- In a gas valve, this piece guides the stem, supports the spring and lets helium through. Datum: the tube end it rests on, z toward the valve head.
- The tube end bears from 18.6 to 20.4 mm diameter. Below it, the bore narrows to 13 mm over 5 mm.
- The housing's bore is 20.9 mm. A step to 20 mm at z = 2.3 must keep the piece in.
- The stem is 3.9 mm and slides 5.5 mm. When shut, its 4.8 mm end begins at z = -5, and must not touch.
- The spring, 12.4 mm outside and 9.6 mm inside, stands at z = 2 and pushes with up to about 62 N. A stem shoulder of 8.6 mm stops there too.
- At least 64 mm² must stay open with the spring in place.
- 4,000 a year.

A short guide would let the valve head tilt. A 2 mm disc alone is too short, so a 7 mm hub extends 4 mm back into the tube. The 4 mm hole is then 6 mm long, with 0.1 mm of clearance on the stem. The hub ends 1 mm before the stem's enlarged end.

The disc is 20.7 mm across: free in the housing, yet 0.35 mm a side too large to pass the step.

Six 4.5 mm holes on a 14.2 mm circle give 95 mm². The spring covers about 21 mm² and leaves 74. Between the holes, 2.6 mm webs carry the spring, and 1 mm remains at the rim.

It is turned from 11SMnPb30 and zinc plated. Rim and reamed guide come from one chucking, so the stem runs central; the gas holes are drilled afterwards.

CAD program (build123d, mm):

```python
"""Retainer."""

from build123d import *

RETAINER_D, RETAINER_T, HUB_D, HUB_L, GUIDE_D = 20.7, 2, 7, 4, 4
WINDOW_D, WINDOW_CIRCLE_D, WINDOWS = 4.5, 14.2, 6
ON_BASE = (Align.CENTER, Align.CENTER, Align.MIN)

with BuildPart() as retainer:
    Cylinder(RETAINER_D / 2, RETAINER_T, align=ON_BASE)
    with Locations((0, 0, -HUB_L)):
        Cylinder(HUB_D / 2, HUB_L, align=ON_BASE)
    Hole(GUIDE_D / 2)
    with PolarLocations(WINDOW_CIRCLE_D / 2, WINDOWS):
        Hole(WINDOW_D / 2)

result = retainer.part
```
